One button starts and stops our mopping robot, and a lamp on the board beneath should glow through it. Take the panel's face as z 0.

The panel is 2.4 mm thick, with a round-ended hole of 33.4 x 23.4 mm. The button goes in from below and must not fall out upward. Under the hole's centre is a tact switch: its plunger's top is at z −5.4, it clicks within 0.25 mm and needs 1.6 N. It sits on a board 1.6 mm thick, top at z −10.4, held by screws 24.5 mm to either side along the long axis. I can keep the board's top clear wherever you need to touch it.

People will press with up to 50 N, and the switch shouldn't take all of that. Wet fingers are normal. We need 100,000 a year.

I mould it in white ABS with a face 1.5 mm thick, so that the lamp shines through. The body is 33 x 23 mm, 0.2 mm clear of the hole all round.

A flange 1.8 mm wide keeps it in. The flange's top is 0.4 mm below the panel, so that no tolerance can pull the button down and hold the switch closed.

A cross of 1.1 mm ribs stiffens the face, and its middle reaches down to the plunger. For the hard push there are two legs at 17.2 mm from the centre. They end 0.55 mm above the board, so 0.3 mm is left after the click and they can't block it. When a harder push bends the board by that much, the legs land close to its screws and take the rest.

That is for a push in the middle. Pressed 12 mm toward an end, the button tips and the near leg can land before the click. The leg stands further out than the finger, so the switch still clicks, but at about 5 N instead of 1.6.

The part in FreeCAD (millimetres):

```python
"""Button. Its face lies on z = 0."""

import math
import FreeCAD as App
import Part
from FreeCAD import Vector

HEIGHT = 60
WALL = 2.4  # the panel's thickness
FINE_DRAFT = 0.6  # degrees, on ribs and legs
INSIDE_R = 0.8
BUTTON_L = 33
BUTTON_W = 23
BUTTON_FLANGE, BUTTON_FLANGE_T = 1.8, 1.4
BUTTON_FLOAT = 0.4  # between flange and panel, so that no tolerance holds the switch down
BUTTON_FLANGE_Z = -WALL - BUTTON_FLOAT - BUTTON_FLANGE_T
BUTTON_STOP_X, BUTTON_STOP_GAP = 17.2, 0.55  # pressed in the middle, two legs meet the board after the click
TACT_H = 5
KEY_BOARD_TOP = 49.6


def polar(r, angle):
    return r * math.cos(math.radians(angle)), r * math.sin(math.radians(angle))


def oblong(length, width, z, height):
    x, r = (length - width) / 2, width / 2
    wire = Part.Wire([
        Part.LineSegment(Vector(-x, -r, z), Vector(x, -r, z)).toShape(),
        Part.Arc(Vector(x, -r, z), Vector(x + r, 0, z), Vector(x, r, z)).toShape(),
        Part.LineSegment(Vector(x, r, z), Vector(-x, r, z)).toShape(),
        Part.Arc(Vector(-x, r, z), Vector(-x - r, 0, z), Vector(-x, -r, z)).toShape(),
    ])
    return Part.Face(wire).extrude(Vector(0, 0, height))


def rib(a, b, root, tip, thick):
    middle, angle = ((a[0] + b[0]) / 2, (a[1] + b[1]) / 2), math.degrees(math.atan2(b[1] - a[1], b[0] - a[0]))
    x, z, depth = math.dist(a, b) / 2, thick / 2, root - tip
    draft = depth * math.tan(math.radians(FINE_DRAFT))
    # the wedge narrows along its y, which is turned to point down
    wedge = Part.makeWedge(-x, 0, -z, -z + draft, -x + draft, x, depth, z, z - draft, x - draft)
    turn = App.Rotation(Vector(0, 0, 1), angle) * App.Rotation(Vector(1, 0, 0), -90)
    return wedge.transformed(App.Placement(Vector(middle[0], middle[1], root), turn).toMatrix())


def edges_at(shape, z):
    return [e for e in shape.Edges if abs(e.CenterOfMass.z - z) < 0.01]


flange_z, flange_top, board = BUTTON_FLANGE_Z, BUTTON_FLANGE_Z + BUTTON_FLANGE_T, KEY_BOARD_TOP - HEIGHT
button = oblong(BUTTON_L, BUTTON_W, flange_top, -flange_top)
button = button.makeFillet(0.5, edges_at(button, 0))
flange = oblong(BUTTON_L + 2 * BUTTON_FLANGE, BUTTON_W + 2 * BUTTON_FLANGE, flange_z, BUTTON_FLANGE_T)
button = button.fuse(flange).removeSplitter()
button = button.cut(oblong(BUTTON_L - 3, BUTTON_W - 3, flange_z, -flange_z - 1.5))
button = button.makeFillet(INSIDE_R, edges_at(button, -1.5))

ribs = []
for angle, size in ((0, BUTTON_L), (90, BUTTON_W)):  # a cross stiffens the face and bears on the switch
    ribs.append(rib(polar(size / 2 - 1, angle), polar(1 - size / 2, angle), -1.5, flange_z, 1.1))
    ribs.append(rib(polar(3, angle), polar(-3, angle), -1.5, board + TACT_H, 1.1))
for x in (BUTTON_STOP_X, -BUTTON_STOP_X):
    ribs.append(rib((x, -3), (x, 3), flange_z, board + BUTTON_STOP_GAP, 1.2))

result = button.multiFuse(ribs).removeSplitter()
Part.show(result)
```
